Base plate of a small four-wheel robot, 3,000 a year. Positions are in mm from its centre, x across, y along.
- Four drives, 18.8 thick, centred at x ±49.6. Two flat brackets, 3 thick, hold each at y ±61.4, against its sides. A bracket has a body 10 wide, a neck 7.6 wide and 3.2 high, and a wider crossbar for the plate's far side. The inner bracket must come up from that side.
- Tyres: inner faces at x ±63.95, axles at y ±82, ends at y ±115.5. They must meet a wall before the plate does.
- Upper deck: M3 studs at (±37.7, ±94.3).
- Controller: M3 at (-20, -44), (-18.7, 4.2), (32.1, -38.9), (32.1, -11).
- Battery holder: M3 screws at (±23, -52).
- A plug of 5.8 x 4.9 passes at each (±49.6, ±40).
- Users want spare openings.
- Load: 0.5 kg at the middle. Indoor use.

Many openings in a flat piece, at 3,000 a year, suit laser cutting better than a mould. I take 3 mm acrylic. The payload, carried by axles 164 mm apart, bends it with 4.9 x 164/4 = 201 N mm, which is at most 1.4 MPa across the row of three 10.5 mm holes.

The outline is 204 x 126 mm with 10 mm corner chamfers. It clears each tyre by 0.95 mm and ends 13.5 mm short of them.

Outer brackets slide into notches in the edge. Each inner one comes up through a 10.2 x 3.2 mm slot, then moves outward into a notch 7.8 mm wide. The web left between is 18.86 mm wide, 0.06 more than the drive, so the brackets are drawn against the plate and the drive sits square. Small round reliefs clear the web's corners.

The battery screws have 3.2 mm holes of their own at (±23, -52), in place of two 8 mm holes from the spare rows, at (±25.3, -51). Those would not hold them well: an M3 nut, 5.5 mm across flats, would catch the plate by only 1.3 mm on one side and hang over the hole on the other, so it would tilt as it is tightened. Plug slots are 5.4 x 7 mm.

The part in build123d (millimetres):

```python
"""Motor plate."""

from build123d import *

SHEET = 3
PLATE_L, PLATE_W, PLATE_CHAMFER = 204, 126, 10
RECESS_DEPTH, RECESS_MOUTH, RECESS_FLOOR = 6, 64, 46
ROW_PITCH = 25.5
HOLE_ROWS = [(10.5, 3, 17.8), (8, 3, 25.3), (5, 4, 20)]  # diameter, count and pitch, from the middle outward
HEX_AF, HEX_X = 12, 48
M3_CLEAR = 3.2
UNO_CORNER = (-34, -46.5)
UNO_HOLES = [(14, 2.5), (15.3, 50.7), (66.1, 7.6), (66.1, 35.5)]  # Arduino Uno R3 mounting pattern
SPACER_X, SPACER_Y = 37.7, 94.3
HOLDER_Y, HOLDER_SCREW_X = -52, 23  # the battery holder's two screws
LEAD_SLOT_W, LEAD_SLOT_L, LEAD_SLOT_R, LEAD_SLOT_AT = 5.4, 7, 1, 42  # beneath each motor, measured from the axle; its plug passes
TAB_W = 10
NECK_W = 7.6
SLOT_PLAY, NOTCH_DEPTH, INNER_NOTCH_DEPTH, NOTCH_RELIEF_R = 0.2, 4, 1.5, 0.5
WEB_GRIP = 0.06  # the web between two notches is wider than the gearbox by this
BOX_T = 18.8
MOUNT_X = 20.6
AXLE_Y = 82
BOX_X = PLATE_W / 2 - NOTCH_DEPTH - BOX_T / 2
TAB_Y = AXLE_Y - MOUNT_X
DRIVES = {"front left": (-1, -1, 56), "front right": (1, -1, 20), "rear right": (1, 1, 6), "rear left": (-1, 1, -6)}  # side, end, wheel angle


def plate_holes():
    """Centre and diameter of each round hole."""
    holes = [((k - (count - 1) / 2) * pitch, end * row * ROW_PITCH, d) for row, (d, count, pitch) in enumerate(HOLE_ROWS, 1) for end in (-1, 1) for k in range(count)]
    # A spare hole that a battery screw would fall in is left out, since the screw's nut would tilt over it
    holes = [(x, y, d) for x, y, d in holes if abs(abs(x) - HOLDER_SCREW_X) > d / 2 or abs(y - HOLDER_Y) > d / 2]
    holes += [(side * HOLDER_SCREW_X, HOLDER_Y, M3_CLEAR) for side in (-1, 1)]
    holes += [(UNO_CORNER[0] + x, UNO_CORNER[1] + y, M3_CLEAR) for x, y in UNO_HOLES]
    return holes + [(side * SPACER_X, end * SPACER_Y, M3_CLEAR) for side, end, _ in DRIVES.values()]


with BuildPart() as plate:
    with BuildSketch() as outline:
        Rectangle(PLATE_W, PLATE_L)
        chamfer(outline.vertices(), PLATE_CHAMFER)
        front, floor = -PLATE_L / 2, RECESS_DEPTH - PLATE_L / 2
        Polygon((-RECESS_MOUTH / 2, front), (RECESS_MOUTH / 2, front), (RECESS_FLOOR / 2, floor), (-RECESS_FLOOR / 2, floor), align=None, mode=Mode.SUBTRACT)
        for x, y, d in plate_holes():
            with Locations((x, y)):
                Circle(d / 2, mode=Mode.SUBTRACT)
        with GridLocations(2 * HEX_X, 0, 2, 1):
            RegularPolygon(HEX_AF / 2, 6, major_radius=False, rotation=30, mode=Mode.SUBTRACT)
        with GridLocations(2 * BOX_X, 2 * (AXLE_Y - LEAD_SLOT_AT), 2, 2):
            RectangleRounded(LEAD_SLOT_W, LEAD_SLOT_L, LEAD_SLOT_R, mode=Mode.SUBTRACT)
        # Each neck sits in a notch, and the motor screws draw both against the web between, which sets the wheel straight
        # The outer tab slides in from the edge. The inner one comes up through a slot and slides outward.
        neck_room, web = NECK_W + SLOT_PLAY, BOX_T + WEB_GRIP
        with GridLocations(2 * BOX_X + web + NOTCH_DEPTH, 2 * TAB_Y, 2, 2):
            Rectangle(NOTCH_DEPTH, neck_room, mode=Mode.SUBTRACT)
        with GridLocations(2 * BOX_X - web - SHEET, 2 * TAB_Y, 2, 2):
            Rectangle(SHEET, neck_room, mode=Mode.SUBTRACT)
        with GridLocations(2 * (BOX_X - INNER_NOTCH_DEPTH) - BOX_T - SHEET, 2 * TAB_Y, 2, 2):
            Rectangle(SHEET + SLOT_PLAY, TAB_W + SLOT_PLAY, mode=Mode.SUBTRACT)
        with GridLocations(2 * BOX_X, 2 * TAB_Y, 2, 2), GridLocations(web + NOTCH_RELIEF_R, neck_room - NOTCH_RELIEF_R, 2, 2):
            Circle(NOTCH_RELIEF_R, mode=Mode.SUBTRACT)
    extrude(amount=SHEET)

result = plate.part
```
